This part stops the folding knife of a pocket line clipper, both shut and fully open at 180 degrees.

Measure from the knife's pivot axis, x toward the jaws, heights from the leaf under the part.
- It is held at x = 0 by a 4.9 mm hollow pivot and at x = 9 by a 2.0 mm rivet with a 3.5 mm head.
- A 7.6 mm round spacer on the pivot rests on it and makes up the height to the knife, which runs from 1.2 to 2.0 mm.
- Shut, the knife shows a flat at y = 1.8, from x = 4 to 6.7, which must not move outward.
- Open, it shows a flat at y = 2.6 that ends at x = 4.3 and presses inward with 70 N.
- A second tool turns above 2.6 mm.
- Wet use; 200,000 a year.

One upright rim between the knife's two flats can stop it both ways. Its faces are at y = 1.9 and 2.5, which leaves the open knife 0.1 mm of play. The shut knife has 0.05 mm, as its lower edge, at 1.2 mm, meets the inside of the bend first; that stops it as well. It starts at x = 4, where the open knife's flat still reaches it, and is 2.4 mm long. At 2.2 mm high it covers the knife's full thickness and clears the tool above by 0.4 mm.

The plate is 0.6 mm stainless 420, blanked, with the rim bent up at 0.9 mm inside radius and then hardened, because 70 N on so small a rim would bend soft sheet. A round relief 0.8 mm wide at each end of the bend keeps it from tearing. The one beside the pivot is deeper, since the open knife loads that end, and still leaves 0.75 mm to the 5.0 mm hole.

The eye round the pivot keeps the plate from turning on the rivet.

CAD program (OpenSCAD, mm):

```openscad
// Tail plate.

$fn = 96;

BEND_R = 1.5;  // inside radius of bends, in thicknesses
RIVET_X = 9;
RIVET_HOLE = 2.1;
EYELET_HOLE = 5;
TOOL_R = 3.8;
PLATE_T = 0.6;
STOP_X = 4;
STOP_L = 2.4;
STOP_Y = 1.9;
STOP_H = 2.2;
RELIEF_W = 0.8;  // a round notch on each side of that rim lets it bend
EYE_RELIEF_Y = 0.6;  // the notch next to the eye is deeper, as the knife's spur bears on that side
EYE_FILLET = 0.4;
eps = 0.01;

STOP_FOOT = STOP_Y - BEND_R * PLATE_T;
RELIEF_X = STOP_X + STOP_L + RELIEF_W / 2;

// corners (x, y, radius), up to the relief at the far end of the stop
PLATE = [
    [0, -1.2, 0],
    [4.5, -1.2, 0.4],
    [5.3, -2.8, 2],
    [11.5, -2.8, 2.6],
    [11.5, 2.5, 2.5],
    [RELIEF_X + RELIEF_W / 2, 2.5, 0.4],
    [RELIEF_X + RELIEF_W / 2, STOP_FOOT, 0]
];

function xy(c) = [c[0], c[1]];
function unit(v) = v / norm(v);
function arc(centre, r, from, sweep) =
    let (n = ceil($fn * abs(sweep) / 360))
    [for (i = [0:n]) centre + r * [cos(from + sweep * i / n), sin(from + sweep * i / n)]];

// points of corner c, rounded by its radius, between corners a and b
function rounded(a, c, b) =
    c[2] == 0 ? [xy(c)] :
    let (
        u = unit(xy(a) - xy(c)),
        v = unit(xy(b) - xy(c)),
        half = acos(u * v) / 2,
        centre = xy(c) + unit(u + v) * c[2] / sin(half),
        start = xy(c) + u * c[2] / tan(half) - centre
    )
    arc(centre, c[2], atan2(start[1], start[0]), -sign(cross(u, v)) * (180 - 2 * half));

module rounded_polygon(corners) {
    n = len(corners);
    polygon([
        for (i = [0:n - 1])
            each rounded(corners[(i + n - 1) % n], corners[i], corners[(i + 1) % n])
    ]);
}

// the round eye at the pivot, blended into the outline
module eye() {
    y = PLATE[0][1] - EYE_FILLET;
    x = sqrt(pow(TOOL_R + EYE_FILLET, 2) - y * y);

    circle(TOOL_R);  // the eye keeps it from turning on the rivet
    difference() {
        polygon([[0, 0], [x, y], [x, 0]]);
        translate([x, y]) circle(EYE_FILLET);
    }
}

// relief next to the eye
module eye_relief() {
    hull()
        for (y = [EYE_RELIEF_Y, 2 * TOOL_R - EYE_RELIEF_Y])
            translate([STOP_X - RELIEF_W / 2, y]) circle(RELIEF_W / 2);
}

module holes() {
    circle(EYELET_HOLE / 2);
    translate([RIVET_X, 0]) circle(RIVET_HOLE / 2);
}

module plate() {
    linear_extrude(PLATE_T)
        difference() {
            union() {
                rounded_polygon(concat(PLATE, [[0, STOP_FOOT, 0]]));
                eye();
            }
            translate([RELIEF_X, STOP_FOOT]) circle(RELIEF_W / 2);
            eye_relief();
            holes();
        }
}

// the stop, bent up from the rim
module stop() {
    inner = BEND_R * PLATE_T;
    outer = (BEND_R + 1) * PLATE_T;
    bend_z = outer;  // height of the bend's axis

    translate([STOP_X, 0, 0])
        rotate([90, 0, 90])
            linear_extrude(STOP_L)
                polygon(concat(
                    [[STOP_FOOT - eps, 0]],
                    arc([STOP_FOOT, bend_z], outer, -90, 90),
                    [[STOP_Y + PLATE_T, STOP_H], [STOP_Y, STOP_H]],
                    arc([STOP_FOOT, bend_z], inner, 0, -90),
                    [[STOP_FOOT - eps, PLATE_T]]
                ));
}

union() {
    plate();
    stop();
}
```
